Under a circuit board a small table rises 25 mm on an air cylinder. A rocking yoke with two arms keeps it level. This part is the yoke's fixed bearing.

Measured from the deck's surface and the table's middle:
- The yoke turns about a line 45 mm above the deck and 58 mm in front of the middle, 12° each way.
- Its arms' outer faces stand 157.5 mm left and right. Into each goes a shoulder screw, 8 mm across and 5 mm long, from outside.
- The deck has M5 threads 110 mm left and right, on the same line 58 mm in front.
- The table's underside comes down to 78 mm. Conveyor legs pass 175 mm to either side.
- An off-centre board can load each pivot with 78 N, up or down.
- Clean, dry air; some 100 strokes an hour.
- Yearly need: 600.

Two pivots on one line, tied to a flat deck, suggest a single U of bent sheet: both holes are cut in one blank, so they stay in line better than on two loose brackets.

It is 3 mm S235, zinc plated, 30 mm wide and 324 mm over its walls. Each wall fills the 5 mm shoulder with 1.5 mm of play toward the arm and 0.5 mm under the head, so the yoke turns freely. The holes are 8.2 mm for the 8 mm shoulder, and the walls end 12 mm above their centres, well under the table.

When a pivot pulls up, the floor bends between wall and deck screw: 78 N x 50.5 mm = 3.9 N m. Through the 5.5 mm screw hole the section has 37 mm³, so the stress is about 107 MPa, under half the yield.

CAD program (build123d, mm):

```python
"""Yoke bracket."""

from math import atan2, cos, pi, sin
from build123d import *

CENTRE = [(0, 0)]
SIDES = (-1, 1)


def both(points):
    """The points and their mirror images, left and right."""
    return [(side * u, v) for u, v in points for side in SIDES]


CLEAR = {2: 2.4, 3: 3.4, 4: 4.5, 5: 5.5, 6: 6.6, 8: 9, 10: 11}
SHOULDER_HOLE = 8.2
LINK = 3
LINK_X = 153
LINK_PIVOT = (-58, 45)
LINK_FEET = both([(110, -58)])
LINK_STEP = LINK + 1.5
PLANES = {"X": Plane.YZ, "Y": Plane.XZ, "Z": Plane.XY}


def point(axis, level, u=0, v=0):
    """Across X a sketch is drawn in (y, z), across Y in (x, z), across Z in (x, y)."""
    return {"X": (level, u, v), "Y": (u, level, v), "Z": (u, v, level)}[axis]


def discs(d, points=CENTRE):
    with BuildSketch() as sketch:
        with Locations(*points):
            Circle(d / 2)
    return sketch.sketch


def outline(corners):
    """A polygon; a third number rounds that corner."""
    with BuildSketch() as sketch:
        Polygon(*[corner[:2] for corner in corners], align=None)
        for u, v, r in (corner for corner in corners if len(corner) == 3):
            fillet(sketch.vertices().sort_by_distance((u, v, 0))[0], r)
    return sketch.sketch


def folded(corners, t):
    """Section of bent sheet that lies to the left of the line; the inside radius is t, or a corner's third number."""
    ways = [atan2(b[1] - a[1], b[0] - a[0]) for a, b in zip(corners, corners[1:])]
    near, far = [], []
    for corner, before, after in zip(corners, ways[:1] + ways, ways + ways[-1:]):
        bend = (after - before + pi) % (2 * pi) - pi
        r = corner[2] if len(corner) == 3 else t
        radii = [(), ()] if not bend else [(r + t,), (r,)] if bend > 0 else [(r,), (r + t,)]
        reach, way = t / cos(bend / 2), before + bend / 2
        near.append((*corner[:2], *radii[0]))
        far.append((corner[0] - reach * sin(way), corner[1] + reach * cos(way), *radii[1]))
    return outline(near + far[::-1])


def pad(sketch, axis, start, end, mode=Mode.ADD):
    """Extrudes a sketch along an axis."""
    plane = Plane(point(axis, start), PLANES[axis].x_dir, PLANES[axis].z_dir)
    extrude(plane * sketch, abs(end - start), dir=Vector(point(axis, end - start)).normalized(), mode=mode)


def cut(sketch, axis, start, end):
    pad(sketch, axis, start, end, Mode.SUBTRACT)


x, (y, z) = LINK_X + 2 * LINK_STEP, LINK_PIVOT
with BuildPart() as part:
    pad(folded([(-x, z + 12), (-x, 0), (x, 0), (x, z + 12)], LINK), "Y", y - 15, y + 15)
    cut(discs(SHOULDER_HOLE, [LINK_PIVOT]), "X", -x, x)
    cut(discs(CLEAR[5], LINK_FEET), "Z", 0, LINK)

result = part.part
```
